A battery pack of three round cells, 56 x 20 mm in plan with rounded ends, 70 mm tall and 160 g, stands in a close cradle inside a sealed plastic unit. Above and below it 3.5 mm are left to the lid and to the floor; one piece in each gap must stop the pack from knocking and make up for tolerances, in dry air, at 100,000 pieces a year.

The gap varies with the pack and with two mouldings, so the piece must be soft and start thicker than the gap. Foam of 5 mm, squeezed to 3.5 mm, is compressed by 30 per cent, and it still presses if the gap grows by a millimetre.

The pad is 52 x 16 mm, 2 mm smaller than the pack on every side. It therefore drops into the cradle without catching its wall, and has room to bulge when pressed. Its corners have a radius of 6 mm to clear the cradle's round ends.

It is cut from self-adhesive sheet with a steel-rule die, the cheapest tool for a flat soft part. The adhesive holds it in place while the unit is closed. Top and bottom use the same piece.

CAD program (build123d, mm):

```python
"""Battery pad."""

from build123d import *

PACK = (56, 20, 70)
PAD_T = 5


def oblong(x0, x1, width, corner=0, y=0):
    """A rectangle from x0 to x1, centred on y."""
    with BuildSketch() as sketch:
        with Locations(((x0 + x1) / 2, y)):
            if corner >= width / 2:
                SlotOverall(x1 - x0, width)
            elif corner:
                RectangleRounded(x1 - x0, width, corner)
            else:
                Rectangle(x1 - x0, width)
    return sketch.sketch


def slab(length, width, corner=0):
    return oblong(-length / 2, length / 2, width, corner)


PAD_SIZE = (PACK[0] - 4, PACK[1] - 4, 6)

with BuildPart() as pad:
    extrude(slab(*PAD_SIZE), PAD_T)

result = pad.part
```
